A hot air blower of 1.3 kg hangs on a welding tool by one part between its handle and its fan ring. Design that part.

Origin: blower axis at the ring's rear face; y across, z up, mm.
- Ring: 96 across, cut flat at z -45.5, with M3 threads at (±21.5, ±37.2).
- Handle: 61.5 across at its mouth, behind the part. Two 2.9 mm screws come from the ring at (±34.5, 0) and pull it on.
- Bracket of the tool: an upright leg, 46 wide, z -59.5 to -48.5, ahead of the part, with M4 screws at (±10, -54).
- The 46 mm motor and the heater's leads, 24.4 below the axis, pass through the middle.
- Load: knocks of 5 g, with the blower's centre of mass about 50 ahead.
- Visible, and it carries earth. 2,000 a year.

All the neighbours meet on two parallel faces, so a flat plate is enough: 3 mm stainless 304, laser-cut and polished, with no bend and no tool.

The outline is the ring's 96 mm circle with a tab 46 mm wide below it, as wide as the bracket's leg. The opening is 56.5 mm across. Motor and leads pass, and the handle's mouth still has a full seat.

The critical strip is the 3 mm of tab between leg and ring, where nothing backs the plate. At 5 g the blower weighs 64 N; times 50 mm that is 3.2 N m. The strip's section modulus is 46 x 3² / 6 = 69 mm³, so it sees 46 MPa, against a yield near 215.

Holes are 3.4 mm for the M3 and 2.9 mm screws and 4.5 mm for the M4. Bare stainless keeps the earth path through its screwed faces.

The part in CadQuery (millimetres):

```python
"""Holder plate."""

import math
import cadquery as cq

HANDLE_FRONT_D = 61.5
HANDLE_WALL = 2.5
HOLDER_T = 3
RING_D = 96
LUG_Y = 34.5
HOLDER_SCREW_R = 43
HOLDER_SCREW_ANGLES = (60, 120, 240, 300)
TAB_Y, TAB_Z, TAB_W = 10, -54, 46


def sin(angle):
    return math.sin(math.radians(angle))


def cos(angle):
    return math.cos(math.radians(angle))


def around(radius, angles):
    """y, z of places on a circle about the x axis."""
    return [(radius * cos(a), radius * sin(a)) for a in angles]


def across(x):
    """Workplane at x, with y and z as its axes."""
    return cq.Workplane("YZ", origin=(x, 0, 0))


tab = (
    across(-HOLDER_T)
    .center(0, TAB_Z + 6.5)
    .rect(TAB_W, 24)
    .extrude(HOLDER_T)
    .edges("|X")
    .fillet(3)
)

plate = (
    across(-HOLDER_T)
    .circle(RING_D / 2)
    .extrude(HOLDER_T)
    .union(tab)
    .pushPoints([(0, 0)])
    .circle(HANDLE_FRONT_D / 2 - HANDLE_WALL)
    .cutBlind(HOLDER_T)
    .pushPoints(around(HOLDER_SCREW_R, HOLDER_SCREW_ANGLES) + [(-LUG_Y, 0), (LUG_Y, 0)])
    .circle(1.7)
    .cutBlind(HOLDER_T)
    .pushPoints([(-TAB_Y, TAB_Z), (TAB_Y, TAB_Z)])
    .circle(2.25)
    .cutBlind(HOLDER_T)
)

result = plate
```
